On a cooler's frame, one part must keep a clamping nut captive and carry a latch wire. The datum is the stud's axis at the frame's top, x outward lengthwise, y outward sideways, in mm. The nut has a 9.7 flange, 2.5 thick, and an 8.4 barrel; it must turn freely, rise 3.8 and stay upright, and a spare must click in. The 1.4 wire has its journal on the frame along y −7.4. From there an arm at x −5.9 swings between 41.6° and 73.6° above the frame and must be stopped and held at both ends, against pushes of 30 N. The wire's sprung tail presses towards −x at x 1.3, 4.2 from the journal's axis. When the wire is low, the tail lies at y −6.2, 4.7 above the frame, and from it an outer arm rises at x 6.2, at 35° above the frame. The frame offers 2.6 holes at (−3.9, −5.2) and (3, 5.6), 2.6 deep above 5.4 pockets, which are 1.9 deep. Make 40,000 a year of this hand.

So many small guides in one piece call for injection moulding, here in flame-retardant PA6 with 30 % glass.

The nut sits in a 10.1 mm cage, which gives its flange 0.2 mm all round. Three hooks, 6.3 mm above the frame, reach 0.35 mm over the flange. Two are free to bend from the rim: 1.5 × 0.9 × 0.35 / 5.3² = 1.7 % strain when a nut clicks in. The third is backed by a stiff post.

A 1.6 mm groove closes over the journal, and the frame shuts it from below. A ramp stops the arm at the low end and a slanting wall at the high end. Between them a pip, 0.42 mm high with 20° flanks, stands on a cheek beside the arm. The tail bears on a hood, which keeps the arm pressed towards the pip.

Two 2.5 mm pegs pass through the frame and are staked to 4.4 mm heads inside the pockets. One slide in the mould forms cheek and pip.

The model, in FreeCAD:

```python
"""Right retainer. The origin is the middle of the frame's underside; the brief's datum lies at (STUD_X, STUD_Y, FRAME_T)."""

from math import atan2, cos, degrees, radians, sin, tan

import FreeCAD as App
import Part
from FreeCAD import Vector

FRAME_L = 118
FRAME_T = 4.5
STUD_X = 51.3
STUD_Y = 28.8
PAD_Y = 29.2
PEGS = [(47.4, 23.6), (54.3, 34.4)]
PEG_RECESS_H = 1.9
FLANGE_D = 9.7
MOULD_DRAFT = 0.6
WIRE_D = 1.4
WIRE_R = 2.1
SWING = 32
PIVOT_Y, PIVOT_Z = 21.4, FRAME_T + WIRE_D / 2
BAIL_X0 = 45.4
BAIL_Y = 39.2
BAIL_Z = 21
TAIL_X = 52.6
TAIL_ARM = 4.2
PIP_ARM = 4
PIP_FLANK = 20
PIP_TIP = 0.1
PIP_X = BAIL_X0 + WIRE_D / 2 / cos(radians(PIP_FLANK)) - (PIP_ARM * sin(radians(SWING / 2)) - PIP_TIP) * tan(radians(PIP_FLANK))
TAIL_Y, TAIL_Z = PIVOT_Y + TAIL_ARM * sin(radians(SWING / 2)), PIVOT_Z + TAIL_ARM * cos(radians(SWING / 2))
LOCKED, ARM_SLOPE = degrees(atan2(BAIL_Z - PIVOT_Z, BAIL_Y - PIVOT_Y)), (BAIL_Z - TAIL_Z) / (BAIL_Y - TAIL_Y)
RIM_T, FLOOR_T, RIM_R, CAGE_R, CAGE_TOP = 1, 2, 5.9, 5.05, 12.8
FLOOR_X0, FLOOR_X1, FLOOR_Y0, FLOOR_Y1, FLOOR_GAP_Y = 44.1, 56.9, 22.6, 36.8, 32.6
GUARD_T, GUARD_TOP, GUARD_ARC, GUARD_X = 1.5, 10, (37, 108), 54
HOOK_ARC, HOOK_R, HOOK_Z, HOOK_T, RELIEF_R, RELIEF_ARC = 20, 4.5, 10.8, 0.9, 7.5, 34
SPRING_HOOKS, POST_HOOK = (130, 315), 353  # their tips keep the nut upright; a spare nut is tilted under the post's hook and clicks past the others
POST_X, POST_Y, POST_GAP, LEDGE_Y, RAMP_Y = 56.9, 27, 0.5, 24, 31.4
POST_Z0, POST_Z1 = (TAIL_Z + (y - TAIL_Y) * ARM_SLOPE - WIRE_D / 2 * (1 + ARM_SLOPE**2) ** 0.5 - POST_GAP for y in (POST_Y, PAD_Y))
WALL_X, WALL_Y, WALL_T, WALL_KNEE, WALL_TOP, HOOD_X, HOOD_Y, HOOD_Z = 55.2, 19.2, 1.1, 10.6, 11.7, 50.9, 22.7, 10.4
TRACK_DRAFT, TRACK_Y = (TAIL_Z - FRAME_T) * tan(radians(MOULD_DRAFT)), 23.7  # the tail's track runs on past the hood, up to the nut's cage
CHEEK_X, CHEEK_T, CHEEK_Y, CHEEK_TOP = BAIL_X0 + WIRE_D / 2 + 0.1, 1.3, 25.4, 17  # carries the pip and stops the open wire
SADDLE_TOP, GROOVE, ARCH_H = 8.3, 1.6, 2.8  # the journal's bearing
PEG_D, PEG_HEAD_D, PEG_HEAD_H = 2.5, 4.4, 1.45  # heat staked under the frame

X_AXIS, Z_AXIS = Vector(1, 0, 0), Vector(0, 0, 1)


def polar(r, angle):
    """A point round the nut."""
    return STUD_X + r * cos(radians(angle)), STUD_Y + r * sin(radians(angle))


def flat(points):
    """A flat face with these corners."""
    return Part.Face(Part.makePolygon([*points, points[0]]))


def rectangle(x0, y0, x1, y1):
    """The corners of a rectangle, anticlockwise."""
    return [(x0, y0), (x1, y0), (x1, y1), (x0, y1)]


def drafted(corners, z, top):
    """A prism that narrows upwards by the mould's draft; its corners are convex and run anticlockwise."""
    inset = (top - z) * tan(radians(MOULD_DRAFT))
    low = [Vector(x, y, z) for x, y in corners]
    high = []
    for i, corner in enumerate(low):
        before = (corner - low[i - 1]).normalize()
        after = (low[(i + 1) % len(low)] - corner).normalize()
        high.append(corner + (after - before) * (inset / before.cross(after).z) + Vector(0, 0, top - z))
    sides = [flat([low[i - 1], low[i], high[i], high[i - 1]]) for i in range(len(low))]
    return Part.Solid(Part.Shell([flat(low), *sides, flat(high)]))


def arm_block(swing, side):
    """A block whose underside touches the bail's inner arm at that swing, from above (side = 1) or below."""
    block = Part.makeBox(60, 60, 40, Vector(BAIL_X0 - 30, PIVOT_Y - 30, PIVOT_Z + side * WIRE_D / 2))
    return block.rotated(Vector(BAIL_X0, PIVOT_Y, PIVOT_Z), X_AXIS, LOCKED + swing)


def arm_slot(length):
    """The room for the bail's inner arm, beside the cheek; its slanting end stops the open wire"""
    slot = Part.makeBox(length, CHEEK_Y - WALL_Y, CHEEK_TOP - FRAME_T, Vector(CHEEK_X - length, WALL_Y + 0.3, FRAME_T))
    return slot.cut(arm_block(SWING, 1))


def retainer_undersides():
    """The room for the wire's journal and its tail"""
    bend = BAIL_X0 + WIRE_R
    wall = TAIL_X - TRACK_DRAFT
    # arch over the bend
    arch = flat([
        Vector(BAIL_X0, PIVOT_Y, FRAME_T),
        Vector(CHEEK_X, PIVOT_Y - GROOVE / 2, FRAME_T),
        Vector(bend, PIVOT_Y - GROOVE / 2, FRAME_T),
        Vector(bend, PIVOT_Y + GROOVE / 2, FRAME_T),
        Vector(BAIL_X0, PIVOT_Y + WIRE_R, FRAME_T),
    ]).extrude(Vector(0, 0, ARCH_H))
    # groove: the frame shuts the journal in
    groove = Part.makeBox(WALL_X - CHEEK_X, GROOVE, GROOVE, Vector(CHEEK_X + 0.5, PIVOT_Y - GROOVE / 2, FRAME_T))
    # under the hood, where the tail presses
    track = drafted(rectangle(wall, WALL_Y, WALL_X + 1, HOOD_Y + 0.1), FRAME_T, HOOD_Z)
    return arch.multiFuse([groove, track])


rim_z, floor_z = FRAME_T + RIM_T, FRAME_T + FLOOR_T
back = WALL_Y - WALL_T
nut = Vector(STUD_X, STUD_Y, FRAME_T)

# ramp, which stops the locked wire's inner arm
ramp_h = CAGE_TOP - FRAME_T
ramp = drafted(
    [(FLOOR_X0, LEDGE_Y), (CHEEK_X + CHEEK_T, LEDGE_Y), (CHEEK_X + CHEEK_T, STUD_Y), (CHEEK_X, RAMP_Y), (FLOOR_X0, RAMP_Y)],
    FRAME_T, CAGE_TOP,
)
ramp = ramp.cut(Part.makeCone(CAGE_R, CAGE_R + ramp_h * tan(radians(MOULD_DRAFT)), ramp_h, nut, Z_AXIS))
retainer = ramp.cut(arm_block(0, -1))

# floor
floor = flat([
    Vector(x, y, FRAME_T)
    for x, y in [(FLOOR_X0, FLOOR_Y0), (WALL_X, FLOOR_Y0), (POST_X, LEDGE_Y), (FRAME_L / 2, LEDGE_Y), (FRAME_L / 2, PAD_Y), (STUD_X + 1, PAD_Y),
                 (FLOOR_X1, FLOOR_GAP_Y), (FLOOR_X1, FLOOR_Y1), (FLOOR_X0, FLOOR_Y1)]
]).extrude(Vector(0, 0, FLOOR_T))
floor = floor.makeFillet(0.8, [e for e in floor.Edges if e.BoundBox.ZLength > FLOOR_T / 2 and e.CenterOfMass.y > FLOOR_GAP_Y + 1])
retainer = retainer.fuse(floor)

# post, which backs its outer arm under a hard push
post = drafted(rectangle(POST_X, POST_Y, FRAME_L / 2, PAD_Y), floor_z, POST_Z1)
post_slope = flat([
    Vector(POST_X, POST_Y, POST_Z0),
    Vector(POST_X, PAD_Y, POST_Z1),
    Vector(POST_X, POST_Y, POST_Z1),
]).extrude(Vector(FRAME_L / 2 - POST_X, 0, 0))
retainer = retainer.fuse(post).cut(post_slope)

# rim round the nut's flange
retainer = retainer.fuse(Part.makeCylinder(RIM_R, RIM_T, nut)).cut(Part.makeCylinder(CAGE_R, FLOOR_T, nut))

# guard, sloping down at its outer end
guard_h = GUARD_TOP - floor_z
guard_draft = guard_h * tan(radians(MOULD_DRAFT))
guard_base = Vector(STUD_X, STUD_Y, floor_z)
guard_wedge = drafted([(STUD_X, STUD_Y), *(polar(2 * RIM_R, angle) for angle in GUARD_ARC)], floor_z, GUARD_TOP)
guard = (
    Part.makeCone(CAGE_R + GUARD_T, CAGE_R + GUARD_T - guard_draft, guard_h, guard_base, Z_AXIS)
    .cut(Part.makeCone(CAGE_R, CAGE_R + guard_draft, guard_h, guard_base, Z_AXIS))
    .common(guard_wedge)
)
guard_slope = flat([
    Vector(FLOOR_X1, STUD_Y, floor_z),
    Vector(FLOOR_X1, STUD_Y, GUARD_TOP),
    Vector(GUARD_X, STUD_Y, GUARD_TOP),
]).extrude(Vector(0, FLOOR_Y1 - STUD_Y, 0))
retainer = retainer.fuse(guard).cut(guard_slope)

# reliefs, which let the spring hooks bend from the rim
for angle in SPRING_HOOKS:
    relief = Part.makeCylinder(RELIEF_R, floor_z - rim_z, Vector(STUD_X, STUD_Y, rim_z), Z_AXIS, RELIEF_ARC)
    retainer = retainer.cut(relief.rotated(nut, Z_AXIS, angle - RELIEF_ARC / 2))

for x0, x1, y1, top in ((FLOOR_X0, WALL_X, HOOD_Y, SADDLE_TOP), (FLOOR_X0, WALL_X, WALL_Y + 0.2, WALL_TOP),  # saddle, back wall, hood, track and cheek
                        (HOOD_X, WALL_X, HOOD_Y, WALL_TOP), (HOOD_X, TAIL_X + TRACK_DRAFT, TRACK_Y, HOOD_Z),
                        (FLOOR_X0, CHEEK_X + CHEEK_T, CHEEK_Y, CHEEK_TOP)):
    retainer = retainer.fuse(drafted(rectangle(x0, back, x1, y1), FRAME_T, top))
retainer = retainer.removeSplitter()

# the back of hood and cheek slopes
back_slope = flat([
    Vector(0, back, WALL_KNEE),
    Vector(0, FLOOR_Y0, CHEEK_TOP),
    Vector(0, back, CHEEK_TOP),
]).extrude(Vector(WALL_X, 0, 0))
retainer = retainer.cut(back_slope)

# hooks over the nut's flange, sloped both ways
catch = HOOK_Z + FLANGE_D / 2 - HOOK_R
hook = flat([
    Vector(x, 0, z)
    for x, z in [(CAGE_R, rim_z), (CAGE_R + HOOK_T, rim_z), (CAGE_R + HOOK_T - 0.1, catch), (CAGE_R + 0.3, CAGE_TOP), (FLANGE_D / 2, CAGE_TOP),
                 (HOOK_R, CAGE_TOP - 0.5), (HOOK_R, catch), (FLANGE_D / 2 + 0.1, HOOK_Z - 0.1)]
]).revolve(Vector(0, 0, 0), Z_AXIS, HOOK_ARC)
for angle in (*SPRING_HOOKS, POST_HOOK):
    retainer = retainer.fuse(hook.rotated(Vector(0, 0, 0), Z_AXIS, angle - HOOK_ARC / 2).translated(Vector(STUD_X, STUD_Y, 0)))

retainer = retainer.cut(arm_slot(2 * CHEEK_T)).cut(retainer_undersides())

# the detent's pip
pip_angle = radians(LOCKED + SWING / 2)
pip = Vector(CHEEK_X, PIVOT_Y + PIP_ARM * cos(pip_angle), PIVOT_Z + PIP_ARM * sin(pip_angle))
retainer = retainer.fuse(
    Part.makeCone(PIP_TIP + (CHEEK_X - PIP_X) / tan(radians(PIP_FLANK)), PIP_TIP, CHEEK_X - PIP_X, pip, Vector(-1, 0, 0))
)

for x, y in PEGS:
    peg = Part.makeCylinder(PEG_D / 2, FRAME_T - PEG_RECESS_H, Vector(x, y, PEG_RECESS_H))
    head_z = PEG_RECESS_H - PEG_HEAD_H
    head = Part.makeCylinder(PEG_HEAD_D / 2, PEG_HEAD_H, Vector(x, y, head_z))
    head = head.makeFillet(1.2, [e for e in head.Edges if e.BoundBox.ZMax < head_z + 0.1])
    retainer = retainer.fuse(peg.fuse(head))

result = retainer.removeSplitter()
Part.show(result)
```
